- One of two folding blades on a spraying drone's rotor that turns anticlockwise from above.
- Datum: the blade's pivot, 48 mm from the rotor's axis.
- The root swings in a 15 mm gap between two plates. A washer takes 2.5 mm below it; above, a bush's flange (26 x 1.5 mm) and a spring take 2.5 mm.
- The bush is 15.06 mm outside, and is pressed into the blade.
- A block's face stands 17.2 mm inboard of the pivot. The blade folds 90° each way and stops on it.
- The tip stays within 710 mm of the pivot, clear of the next rotor.
- Lift: 160 N a blade at 1,700 rpm for 10 N m; 277 N at 2,300 rpm, the top speed.
- 0 to 40 °C, wet.
- 1,600 a year, at a cost that rules out hand lay-up.

At this number and cost the blade is one injection moulding, in glass-filled nylon for stiffness. The mould parts along the leading and trailing edges.

It reaches 690 mm, narrows in plan from 92 to 28 mm, and twists from 18 to 12° of pitch. The sections are about 6 mm thick at most and fullest toward the nose. That keeps the mass forward, so lift doesn't twist the blade nose up.

The gap leaves 10 mm for the root, which would void if solid. Flutes from below leave a 4.5 mm skin and three 4 mm ribs. Round the eye a narrow groove from above cores it, because lift loads its underside.

At 2,300 rpm I expect 4.5 kN of pull. About 160 mm² beside the eye carries it at 28 MPa on average. Against this pull, lift bends the blade up by about 277 / 4,500 = 0.06 rad, which adds some 30 MPa at the root's underside. I count on about 60 MPa there, before any notch. The 17 mm root radius clears the block by 0.2 mm, and the neck's straight side stops against it at about 90°. The gate's flat, 15.5 mm from the pivot, never touches. Warm flutter and root fatigue must be tested.

The part in CadQuery (millimetres):

```python
"""Blade CCW."""

import math
import cadquery as cq

LEAD_IN = 0.5
DRAFT = 1
EYE_D = 15
BLADE_ROOT_R = 17
BLADE_ROOT_T = 10
BLADE_BEVEL = 1.5
BLADE_NECK = 22
BLADE = [(120, 33, -59, 18, 6, 0.3), (234, 36, -50, 17.5, 6, 0.25), (348, 33, -41, 16.5, 5.8, 0.2), (462, 28, -32, 15.5, 5.8, 0.16), (576, 22, -22, 14, 5.2, 0.16), (690, 15, -13, 12, 3, 0.16)]
BLADE_NOSE = 0.35  # the power by which a section swells: its full nose keeps the mass forward, so that lift doesn't twist the blade nose up
BLADE_SKIN, BLADE_RIB, BLADE_RIBS, BLADE_BOSS_R, BLADE_CORE_R = 4.5, 4, (-7.5, 0, 7.5), 10.5, 13  # its root is fluted from below, from the eye's boss outward between three ribs
EYE_GROOVE, EYE_GROOVE_DEPTH, EYE_GROOVE_R = (11.5, 13), 4.8, 0.25  # the eye is cored from above, under its bush's flange, and is solid below, where the lift loads it
EYE_GROOVE_END, BLADE_FLUTE_START, BLADE_RUN_IN = 11, 5, 45  # the groove runs out at this angle as the flutes run in
BLADE_CORING = [(BLADE_NECK, -BLADE_CORE_R, 20), (66, -32, 10), (116, -12, 3), (116, 20, 6), (84, 23, 20), (BLADE_NECK, BLADE_CORE_R, 20)]
BLADE_HEEL, BLADE_LAND = 15.5, 0.6  # the flat for its gate, clear of the clamp, and what blunts its trailing edge
BLADE_CAMBER = 0.04  # with this pitch a rotor lifts 320 N at 1,700 rpm and 20 N m, and 555 N at 2,300 rpm and 34 N m


def sin(degrees):
    return math.sin(math.radians(degrees))


def cos(degrees):
    return math.cos(math.radians(degrees))


def tan(degrees):
    return math.tan(math.radians(degrees))


def elbow(a, b, c, radius):
    """Start, middle and end of the arc that rounds the corner b."""
    u, v = (b - a).normalized(), (c - b).normalized()
    half = math.degrees(u.getAngle(v)) / 2
    return b - u * (radius * tan(half)), b + (v - u).normalized() * (radius * (1 / cos(half) - 1)), b + v * (radius * tan(half))


def outline(workplane, corners):
    """A closed wire from corners (x, y, radius)."""
    points = [cq.Vector(x, y) for x, y, _ in corners]
    turns = [elbow(points[k - 1], p, points[(k + 1) % len(points)], corners[k][2]) for k, p in enumerate(points)]
    start = turns[-1][-1]
    workplane = workplane.moveTo(start.x, start.y)
    for a, b, c in turns:
        workplane = workplane.lineTo(a.x, a.y).threePointArc((b.x, b.y), (c.x, c.y))
    return workplane.close()


def spun(profile):
    """Revolves a half section of (radius, z) about Z."""
    return cq.Workplane("XZ").polyline(profile).close().revolve(360, (0, 0), (0, 1))


def blade_spot(row, turn):
    """On a cambered section: so many degrees round it from the leading edge, over the top or, if negative, underneath."""
    station, lead, trail, angle, thick, fullest = row
    u = (1 - cos(turn)) / 2
    y, camber = lead + (trail - lead) * u, BLADE_CAMBER * (lead - trail) * 4 * u * (1 - u)
    fullness = (u / fullest * ((1 - u) / (1 - fullest)) ** (1 / fullest - 1)) ** BLADE_NOSE
    half = math.copysign(thick * fullness + BLADE_LAND * u, turn) / 2 * (abs(turn) < 180)
    return cq.Vector(station, y, y * tan(angle) + camber + half)


def blade_section(row):
    """Nose, back and trailing bevel, above and below."""
    runs = [(0, 8, 19, 30), range(30, 180, 28), (170, 180)]
    runs += [[-turn for turn in reversed(run)] for run in reversed(runs)]
    return cq.Wire.assembleEdges([cq.Edge.makeSpline([blade_spot(row, turn) for turn in run], parameters=[float(k) for k in range(len(run))]) for run in runs])


def shank_section(station):
    """A flat bar's section, bevelled from its middle."""
    r, flat, half = BLADE_ROOT_R, BLADE_ROOT_R - BLADE_BEVEL, BLADE_ROOT_T / 2
    return cq.Wire.makePolygon([cq.Vector(station, y, z) for y, z in ((r, 0), (flat, half), (-flat, half), (-r, 0), (-flat, -half), (flat, -half))], close=True)


BLADE_RAMP = (-sin(BLADE_RUN_IN), 0, cos(BLADE_RUN_IN))


def blade_body():
    """A round eye on a flat neck, which widens and twists straight into the aerofoil."""
    flat, half = BLADE_ROOT_R - BLADE_BEVEL, BLADE_ROOT_T / 2
    heel = cq.Workplane("XY").box(BLADE_HEEL, 2 * BLADE_ROOT_R, BLADE_ROOT_T).translate((-BLADE_HEEL / 2, 0, 0))
    neck = cq.Solid.makeLoft([shank_section(0), shank_section(BLADE_NECK), blade_section(BLADE[0])], True)
    # From the widest chord to the tip; it turns anticlockwise from above
    aerofoil = cq.Solid.makeLoft([blade_section(row) for row in BLADE])
    return (
        spun([(0, -half), (flat, -half), (BLADE_ROOT_R, 0), (flat, half), (0, half)])
        .intersect(heel)
        .union(neck)
        .union(aerofoil)
    )


def blade_coring(body):
    """The flutes under the root; their floors follow the blade's back."""
    r, low, high = BLADE_CORE_R, -2 * BLADE_ROOT_T, 4 * BLADE_ROOT_T
    lean = -low * tan(DRAFT / 2)
    base = cq.Workplane("XY", origin=(0, 0, low))
    room = outline(base, [(0, r, 1), (0, -r, 1), *BLADE_CORING]).offset2D(lean).extrude(high, taper=DRAFT / 2)
    boss = cq.Solid.makeCone(BLADE_BOSS_R - lean, BLADE_BOSS_R + lean, high, cq.Vector(0, 0, low))
    ribs = (
        cq.Workplane("XY", origin=(0, 0, low))
        .pushPoints([(BLADE[0][0] / 2, y) for y in BLADE_RIBS])
        .rect(BLADE[0][0], BLADE_RIB - 2 * lean)
        .extrude(high, taper=-DRAFT / 2)
    )
    ramp = cq.Plane((BLADE_FLUTE_START, 0, -BLADE_ROOT_T / 2), (0, 1, 0), BLADE_RAMP)
    return (
        room.cut(boss)
        .cut(ribs)
        .intersect(body.translate((0, 0, -BLADE_SKIN)))
        .cut(cq.Workplane(ramp).rect(200, 200).extrude(50))
    )


def eye_groove():
    """Round the heel and both sides of the eye."""
    (inner, outer), top, lean = EYE_GROOVE, BLADE_ROOT_T / 2, EYE_GROOVE_DEPTH * tan(DRAFT / 2)
    floor = top - EYE_GROOVE_DEPTH
    ramp = cq.Plane((EYE_GROOVE_END, 0, top), (0, 1, 0), BLADE_RAMP)
    return (
        spun([(inner, top), (inner + lean, floor), (outer - lean, floor), (outer, top)])
        .edges("<Z")
        .fillet(EYE_GROOVE_R)
        .cut(cq.Workplane(ramp).rect(200, 200).extrude(-50))
    )


def blade():
    """Conditioned and bushed, the blades are weighed for their moment and paired, and the heavier one's tip is trimmed. They are changed only as a pair."""
    r, half = EYE_D / 2, BLADE_ROOT_T / 2
    eye = spun([(0, half), (r + LEAD_IN, half), (r, half - LEAD_IN), (r, -half), (0, -half)])
    body = blade_body()
    return body.cut(blade_coring(body)).cut(eye_groove()).cut(eye)


result = blade()
```
